Between the pivot of a grinder's left eye shield and its window sits a bracket that holds the window over the work. Measured from the pivot axis and the outer face of the arm that carries it, with the window level, the window's underside lies 41 mm above the axis, and two M4 screws pass through it 47.8 mm ahead, at 12 and 38 mm to the left of the arm; a lip on the window's frame hangs 2 mm below that underside, from 40 to 42 mm ahead. The pivot is an M5 carriage bolt whose 5 mm square neck is fixed in the arm while the bracket turns round it, clamped by a knob. A hand may push sideways with 10 N on the window's far edge, 133 mm from the pivot; 20,000 are needed a year.

The job joins two planes at a right angle, so it is one piece of 2 mm sheet with one bend: a flange against the arm and a plate under the window.

The push gives 10 x 0.133 = 1.33 Nm. At the pivot hole about 10 mm of width is left, or 6.8 mm³, so the stress is near 200 MPa. Mild DC01 could yield there; S355 doesn't.

The pivot hole is 7.5 mm. The square neck measures about 6.7 across its rounded corners, so the bracket turns freely round it.

The plate starts 42.5 mm ahead of the pivot, 0.5 clear of the frame's lip. It is widest at the bend, where the load turns the corner, and narrows to a strip under the outer screw. The 4.5 mm screw holes stay more than 5 mm from the bend, so bending doesn't pull them oval.

The inside radius equals the sheet's thickness. Zinc plating follows, for grit and damp hands.

CAD program (OpenSCAD, mm):

```openscad
// Left shield bracket, drawn upside down: the window's underside is Z = 0, and Z points down, X to the left and Y to the rear.
//
// The pivot axis is at Y = 40, Z = 41, and the arm's outer face at X = -4.

$fn = 96;
eps = 0.01;

SIDES = [-1, 1];
CLEAR = 4.5;                    // clearance holes
HINGE_HOLE = 7.5;
SHEET = 2;
BEND_R = 2;
SHIELD_AHEAD = 40;
SHIELD_ABOVE = 45;
FRAME_T = 2;
PANE_T = 2;
STRIP_L = 50;
STRIP_PITCH = 26;
STRIP_Y = -7.8;
STRIP_SCREWS = [for (i = SIDES) [i * STRIP_PITCH / 2, STRIP_Y]];

function unit(v) = v / norm(v);

// Points of the arc that rounds corner c, between its neighbours p and n.
function fillet(p, c, n, r) =
    let (
        a = unit(p - c),
        b = unit(n - c),
        half = acos(a * b) / 2,
        centre = c + unit(a + b) * r / sin(half),
        from = c + a * r / tan(half) - centre,
        start = atan2(from[1], from[0]),
        sweep = sign(cross(c - p, n - c)) * (180 - 2 * half),
        steps = ceil($fn * abs(sweep) / 360)
    )
    [for (i = [0:steps]) let (t = start + sweep * i / steps) centre + r * [cos(t), sin(t)]];

// A face from corners [x, y] or [x, y, radius].
module outline(points) {
    count = len(points);
    corners = [for (p = points) [p[0], p[1]]];
    polygon([
        for (i = [0:count - 1])
            each len(points[i]) == 3
                ? fillet(corners[(i + count - 1) % count], corners[i], corners[(i + 1) % count], points[i][2])
                : [corners[i]]
    ]);
}

PAST_BEND = SHEET + BEND_R;
HINGE_U = SHIELD_ABOVE - FRAME_T - PANE_T - PAST_BEND;
HINGE_W = STRIP_L - PAST_BEND;
HINGE_EAR = [12.5, 3];

PLATE = [[0, 2.5], [HINGE_W, 2.5, 2], [HINGE_W, 14, 2], [26, 14, 3], [13, 26, 3], [0, 26]];
FLANGE = [
    [0, 26],
    [9, 26, 4],
    [HINGE_U + HINGE_EAR[0], -SHIELD_AHEAD - HINGE_EAR[1], 8.5],
    [HINGE_U - HINGE_EAR[1], -SHIELD_AHEAD - HINGE_EAR[0], 8.5],
    [5, 2.5, 3],
    [0, 2.5]
];
PLATE_HOLES = [for (p = STRIP_SCREWS) [p[0] + STRIP_L / 2 - PAST_BEND, -p[1]]];
FLANGE_HOLE = [HINGE_U, -SHIELD_AHEAD];

// A quarter turn of sheet from y0 to y1, with tabs that reach eps into the plate and the flange.
module bend(y0, y1) {
    step = 360 / $fn;
    translate([0, y1, 0])
        rotate([90, 0, 0])
            linear_extrude(y1 - y0)
                polygon([
                    for (a = [180:step:270]) [PAST_BEND * cos(a), PAST_BEND + PAST_BEND * sin(a)],
                    [eps, 0],
                    [eps, SHEET],
                    for (a = [270:-step:180]) [BEND_R * cos(a), PAST_BEND + BEND_R * sin(a)],
                    [-BEND_R, PAST_BEND + eps],
                    [-PAST_BEND, PAST_BEND + eps]
                ]);
}

module folded(plate, flange, plate_holes, flange_hole) {
    // base
    linear_extrude(SHEET)
        difference() {
            outline(plate);
            for (p = plate_holes)
                translate(p) circle(d = CLEAR);
        }

    bend(plate[0][1], plate[len(plate) - 1][1]);

    // upright
    translate([-BEND_R, 0, PAST_BEND])
        rotate([0, -90, 0])
            linear_extrude(SHEET)
                difference() {
                    outline(flange);
                    translate(flange_hole) circle(d = HINGE_HOLE);
                }
}

mirror([0, 1, 0])
    folded(PLATE, FLANGE, PLATE_HOLES, FLANGE_HOLE);
```
